- Purpose: holds the motor and first gear pair that turn a robot's tool, and hangs the tool axis from the wrist bracket.
- Datum: tool axis; heights from the wrist pivot; x toward the pivot.
- Motor, on top, axis at x = 40: 80 mm square, 70 mm pilot 3 mm high, four M5 on a 90 mm circle.
- Gears between -42 and -31: 46 mm across on the motor; 38 mm across on the tool axis, with a 12 × 21 × 5 ball bearing above it from -26.
- Below, from -66: a round housing of 128 mm with a 90 mm collar 4 mm high, and eight M5 screws on a 105 mm circle. The tool's reducer stands on it inside the case, 85 mm across and up to -50.8.
- Bracket: a flat face at y = -64, x = -81 to 99, height -68 to -8. M6 threads can be put anywhere in it.
- Setting pin: 6 mm, upright at x = 62.3, y = -43.6. At the tool's zero it goes up through a hole in the tool disc and 8 mm into the case.
- Worst load: 7.5 kN vertically on the tool axis.
- The gears run in grease, which must stay in and be topped up.
- 300 a year.

Nearly every face here locates something: motor, bearing, housing and bracket. A casting would be machined all over, so the case is milled from a block of 6061-T6, 56 mm high.

From below, a 90 mm bore takes gear and housing collar and ends in the ball bearing's seat. From above, a 50 mm bore holds the motor's gear. The two bores overlap, and the gears mesh there. The body's radius is 65 mm, which leaves a 20 mm wall for an O-ring groove and the M5 threads.

A 10 mm ear along the bracket carries four M6 screws beyond the round body, where a key reaches them. At 7.5 kN, two 6 mm dowels take the shear: 3.75 kN each, or 133 MPa. The 64 mm overhang pulls the most loaded screws with about 5.5 kN.

A second groove seals the motor. A threaded port level with the gears takes grease.

The part in build123d (millimetres):

```python
"""Gear case."""

import math
from functools import cache
from types import SimpleNamespace as Sizes
from build123d import *

def polar(r, angle, centre=(0, 0)):
    return (centre[0] + r * math.cos(math.radians(angle)), centre[1] + r * math.sin(math.radians(angle)))


def bolt_circle(d, count, start=0, centre=(0, 0)):
    return [polar(d / 2, start + 360 * k / count, centre) for k in range(count)]


def grid(xs, ys):
    return [(x, y) for x in xs for y in ys]


FLANGE_AHEAD = 140
PITCH = {3: 0.5, 4: 0.7, 5: 0.8, 6: 1, 8: 1.25, 10: 1.5, 12: 1.75, 14: 2}
CLEAR = {3: 3.4, 4: 4.5, 5: 5.5, 6: 6.6, 8: 9, 10: 11, 14: 15.5}
DRILL_POINT, RUN_OUT = 140, 3  # a tap drill goes three pitches past the thread
LEAD_IN = 0.5
DOWEL_D = 6
DOWEL_PRESS = 0.01
DOWEL_TIGHT = DOWEL_D - DOWEL_PRESS
ZERO_D, ZERO_DEPTH = 6, 8  # across each axis two H7 holes are in line at its zero, and take a setting pin
GREASE_PORT = 8
GREASE_PITCH = 1
GREASE_THREAD = 12
FACE_GAP = 0.2
MOTOR_80_SHORT = Sizes(frame=80, flange_t=8, pilot=70, pilot_h=3, pcd=90, screw=5, screw_l=16, screw_depth=10, shaft=14, shaft_l=30, key=5, key_l=16, end_screw=0,
                       rotor=46, body=70, brake=0, encoder=24, cap=72, power_z=56, power=17, power_boss=4)
BRACKET_BACK = 64
BRACKET_SCREWS, BRACKET_DOWELS = grid((-211, -50), (-26, -54)), [(-178, -32), (-100, -42)]  # x and height from the wrist pivot; the screws go in from the side away from the bracket
CASE_TOP, CASE_UNDER, CASE_R, MOTOR_OFFSET = -10, -66, 65, 40
EAR_T, EAR_FACE = 10, 10 - BRACKET_BACK
GEAR_CASE = [(-76, 2 - BRACKET_BACK, 2), (95, 2 - BRACKET_BACK, 2), (95, EAR_FACE - 2, 2), (84.5, EAR_FACE + 6.5, -6.5), (68, 32, 10), (0, 0, CASE_R), (-58, EAR_FACE + 8.5, -8.5), (-76, EAR_FACE - 2, 2)]
GEAR_ROOM_D, GEAR_ROOM_TOP, PINION_ROOM_D, PINION_ROOM_FLOOR = 90, -26, 50, -46
ROLLER_OUTER_HOLES = bolt_circle(105, 8, 22.5)
UPPER_BEARING = (12, 21, 5, 14.9)
THIN_CORD, THIN_GROOVE_W, THIN_GROOVE_DEPTH = 1.5, 2.1, 1.15
HOUSING_O_RING = 94
MOTOR_O_RING = 56
FILLER_Z = -36
J4_ZERO = polar(76, -35)
FLIP = Rot(180, 0, 0)


def level(z):
    return Plane.XY.offset(z)


def on(points, z):
    """Places for holes or screws that go down from height z."""
    return [Pos(x, y, z) for x, y in points]


def under(points, z):
    """Places for holes or screws that go up from height z."""
    return [Pos(x, y, z) * FLIP for x, y in points]


def tangents(circles):
    """The straight from each circle of an outline to the next."""
    runs = []
    for (x0, y0, r0), (x1, y1, r1) in zip(circles, [*circles[1:], circles[0]]):
        out = math.degrees(math.atan2(y1 - y0, x1 - x0) - math.acos((r0 - r1) / math.hypot(x1 - x0, y1 - y0)))
        runs.append((polar(r0, out, (x0, y0)), polar(r1, out, (x1, y1))))
    return runs


def outline(circles, z=0, grow=0):
    runs = tangents([(x, y, r + grow) for x, y, r in circles])
    with BuildSketch(level(z)) as sketch:
        with BuildLine():
            for (start, end), (onward, _) in zip(runs, [*runs[1:], runs[0]]):
                straight = Line(start, end)
                if math.dist(end, onward) > 1e-6:
                    TangentArc(end, onward, tangent=straight % 1)
        make_face()
    return sketch.sketch


def half_section(*points):
    """The section of a turned piece, as (radius, z); a third number chamfers that corner."""
    with BuildSketch(Plane.XZ) as sketch:
        Polygon(*chamfered(points), align=None)
    return sketch.sketch


def chamfered(points):
    corners = []
    for k, (r, z, *size) in enumerate(points):
        for other in (points[k - 1], points[(k + 1) % len(points)]) if size else ():
            step = size[0] / math.dist((r, z), other[:2])
            corners.append((r + (other[0] - r) * step, z + (other[1] - z) * step))
        corners += [] if size else [(r, z)]
    return corners


def tap_drill(d, pitch=None):
    return round(d - (pitch or PITCH[d]) + 0.01, 1)


def reamer_drill(d):
    return round(d - (0.2 if d < 13 else 0.5), 1)


def point_of(d):
    return d / 2 / math.tan(math.radians(DRILL_POINT / 2))


@cache
def tapped(d, depth):
    """A blind thread below z = 0, with the tap drill's hole under it."""
    core, floor = tap_drill(d) / 2, -depth - RUN_OUT * PITCH[d]
    with BuildPart() as hole:
        revolve(half_section((0, 0), (d / 2, 0), (d / 2, -depth), (core, -depth), (core, floor), (0, floor - point_of(2 * core))), Axis.Z)
    return hole.part


@cache
def bore(d, depth, lead_in=0.0, above=0.0):
    """A flat-bottomed hole below z = 0; the cutter starts above it."""
    with BuildPart() as hole:
        revolve(half_section((0, above), (d / 2 + lead_in, above), *([(d / 2 + lead_in, 0)] if lead_in and above else []), *([(d / 2, -lead_in)] if lead_in else []), (d / 2, -depth), (0, -depth)), Axis.Z)
    return hole.part


@cache
def dowel_hole(depth, d=DOWEL_TIGHT):
    """Reamed to depth, with the drill's hole under it."""
    core = reamer_drill(d) / 2
    with BuildPart() as hole:
        revolve(half_section((0, 0), (d / 2, 0), (d / 2, -depth), (core, -depth), (core, -depth - 1), (0, -depth - 1 - point_of(2 * core))), Axis.Z)
    return hole.part


@cache
def grease_port(depth):
    """The thread of a grease plug, and the way on from it."""
    with BuildPart() as port:
        add(bore(GREASE_PORT, GREASE_THREAD))
        add(bore(tap_drill(GREASE_PORT, GREASE_PITCH), depth))
    return port.part


def on_rim(d, angle, z):
    """The place of a hole that goes in toward the axis."""
    return Rot(0, 0, angle) * Pos(d / 2, 0, z) * Rot(0, 90, 0)


def face_groove(o_ring, cord=THIN_CORD, width=THIN_GROOVE_W, depth=THIN_GROOVE_DEPTH):
    """An O-ring's groove below z = 0."""
    with BuildPart() as groove:
        with BuildSketch():
            Circle((o_ring + cord + width) / 2)
            Circle((o_ring + cord - width) / 2, mode=Mode.SUBTRACT)
        extrude(amount=-depth)
    return groove.part


def motor_holes(motor):
    return bolt_circle(motor.pcd, 4, 45)


CASE_SIDE = Rot(90, 0, 0) * Pos(FLANGE_AHEAD, 0)  # the wrist bracket's frame, seen from the gear case
MOTOR_FLOOR = CASE_TOP - MOTOR_80_SHORT.pilot_h - FACE_GAP
FILLER, FILLER_WAY = on_rim(2 * CASE_R, 90, FILLER_Z), CASE_R - GEAR_ROOM_D / 2 + 2

with BuildPart() as case:
    extrude(outline(GEAR_CASE, CASE_UNDER), amount=CASE_TOP - CASE_UNDER)
    with Locations(*under([(0, 0)], CASE_UNDER)):
        add(bore(GEAR_ROOM_D, GEAR_ROOM_TOP - CASE_UNDER, LEAD_IN), mode=Mode.SUBTRACT)
        add(face_groove(HOUSING_O_RING), mode=Mode.SUBTRACT)
    with Locations(*under([J4_ZERO], CASE_UNDER)):
        add(dowel_hole(ZERO_DEPTH, ZERO_D), mode=Mode.SUBTRACT)
    with Locations(FILLER):
        add(grease_port(FILLER_WAY), mode=Mode.SUBTRACT)
    with Locations((MOTOR_OFFSET, 0, MOTOR_FLOOR)):
        add(face_groove(MOTOR_O_RING, depth=THIN_GROOVE_DEPTH - FACE_GAP), mode=Mode.SUBTRACT)
    with Locations(*under([(0, 0)], GEAR_ROOM_TOP)):
        add(bore(UPPER_BEARING[1], UPPER_BEARING[2] + 0.2, 0.3), mode=Mode.SUBTRACT)
        add(bore(UPPER_BEARING[1] - 3, UPPER_BEARING[2] + 1.5), mode=Mode.SUBTRACT)
    with Locations(*under(ROLLER_OUTER_HOLES, CASE_UNDER)):
        add(tapped(5, 13), mode=Mode.SUBTRACT)
    with Locations((MOTOR_OFFSET, 0, CASE_TOP)):
        add(bore(MOTOR_80_SHORT.pilot, CASE_TOP - MOTOR_FLOOR, LEAD_IN), mode=Mode.SUBTRACT)
        add(bore(PINION_ROOM_D, CASE_TOP - PINION_ROOM_FLOOR), mode=Mode.SUBTRACT)
        with Locations(*motor_holes(MOTOR_80_SHORT)):
            add(tapped(5, MOTOR_80_SHORT.screw_depth), mode=Mode.SUBTRACT)
    with Locations(*[CASE_SIDE * spot for spot in on(BRACKET_SCREWS, BRACKET_BACK)]):
        add(bore(CLEAR[6], EAR_T + 1), mode=Mode.SUBTRACT)
    with Locations(*[CASE_SIDE * spot for spot in on(BRACKET_DOWELS, BRACKET_BACK)]):
        add(dowel_hole(10), mode=Mode.SUBTRACT)

result = case.part
```
